Just below a robot's elbow, the outer half of a two-part cover has to hide the link's screws and a 3.8 mm cable; 200 are needed a year, and the only load is a knock. From a zero on the forearm's axis at elbow height, with x outward, y backward and z up, the link is 44 mm wide, leans forward to y = -32.5 mm at elbow height and has its outer face at x = 48 mm, where it has two holes 4.2 mm across and 5.5 mm deep at y = ±14, z = -43.3 mm. The cable bulges out to x = 57 mm, the other half meets this one at x = 8 mm and sends two 2.9 mm tapping screws 9 mm into it at y = ±33.5, z = -43.3 mm, the upper arm's bracket fills a 36 mm radius about y = -12, z = 0 out to x = 40 mm, the screw heads of its guard sweep a 38.3 mm radius about the same axis out to x = 34 mm as the elbow bends, and below, the forearm turns with its top at z = -48 mm and its cover's at z = -49 mm.

I print this cover in PA12 powder and paint it: 200 a year don't pay for a mould, and ribs and pegs come free. The wall is 2.5 mm, with its outside at x = 60 mm, so the inside clears the cable by 0.5 mm.

The shape follows what moves. A low band, from z = -47.5 to -31 mm, wraps the link and stays 1.5 mm above the forearm's cover, but only 0.5 mm above the forearm itself. Only outside the bracket, from about x = 44 mm, does a tongue rise to z = 33 mm over the screws and cable.

A rib inside the band closes in to the link with 0.1 mm of play on each side. Two 4 mm pegs on it, 5 mm long, enter the link's holes, so the link carries the cover and the screws only hold the halves together. The screws bite in 2.3 mm pilots, 10 mm deep, in the same rib. A small step at the joint makes an even seam.

The part in CadQuery (millimetres):

```python
"""Outer elbow cover."""

import cadquery as cq

COVER = 2.5
ELBOW_SEAT_X = 34
FLANGE_FACE = 7
BASE_Z = (-47, -40)
COVER_SEAM = 0.6
ARM_COVER_X, ARM_COVER_HALF, ARM_COVER_CORNER, ARM_COVER_SPLIT, LUG_X, LUG_HALF = (-44, 60), 38, 20, 8, -32, 22
COVER_RIB, COVER_PEG, COVER_PEGS_Y, COVER_SCREW_Y, PRINT_PLAY = 9, (4, 5), (-14, 14), 33.5, 0.2
ELBOW_COVER_SIDE = [(ARM_COVER_SPLIT, -47.5), (80, -47.5), (80, 33), (47, 33), (44, -31), (ARM_COVER_SPLIT, -31)]
OUTSIDE = 50
SCREW, SCREW_DEPTH = 2.9, 10

(x0, x1), half, (peg, long) = ARM_COVER_X, ARM_COVER_HALF, COVER_PEG
z = BASE_Z[0] + 3.7
face = ELBOW_SEAT_X + FLANGE_FACE + 7
rib_top = z + COVER_RIB / 2


def plan(bottom, top, inset):
    return (
        cq.Workplane("XY", origin=((x0 + x1) / 2, 0, bottom))
        .rect(x1 - x0 - 2 * inset, 2 * (half - inset))
        .extrude(top - bottom)
        .edges("|Z")
        .fillet(ARM_COVER_CORNER - inset)
    )


side = (
    cq.Workplane("XZ")
    .polyline(ELBOW_COVER_SIDE)
    .close()
    .extrude(60, both=True)
    .edges(cq.selectors.NearestToPointSelector((47, 0, 33)))
    .fillet(6)
    .edges(cq.selectors.NearestToPointSelector((44, 0, -31)))
    .fillet(4)
)

# the rib closes round the link
link = (
    cq.Workplane("XY", origin=((LUG_X - 4 + face) / 2, 0, -60))
    .rect(face - LUG_X + 4, 2 * LUG_HALF + PRINT_PLAY)
    .extrude(rib_top + 60)
    .union(cq.Workplane("XY", origin=(0, 0, -60)).circle((OUTSIDE + 4) / 2).extrude(rib_top + 60))
)

part = plan(-60, 48, 0).intersect(side).cut(plan(rib_top, 60, COVER)).cut(link)

seam = (
    cq.Workplane("YZ", origin=(ARM_COVER_SPLIT, 0, 0))
    .pushPoints([(-half, 0), (half, 0)])
    .rect(2 * COVER_SEAM, 200)
    .extrude(COVER_SEAM / 2)
)
pegs = (
    cq.Workplane("YZ", origin=(face, 0, z))
    .pushPoints([(y, 0) for y in COVER_PEGS_Y])
    .circle(peg / 2)
    .extrude(-long)
)
screw_holes = (
    cq.Workplane("YZ", origin=(ARM_COVER_SPLIT, 0, z))
    .pushPoints([(-COVER_SCREW_Y, 0), (COVER_SCREW_Y, 0)])
    .circle(0.8 * SCREW / 2)
    .extrude(SCREW_DEPTH)
)

result = part.cut(seam).union(pegs).cut(screw_holes)
```
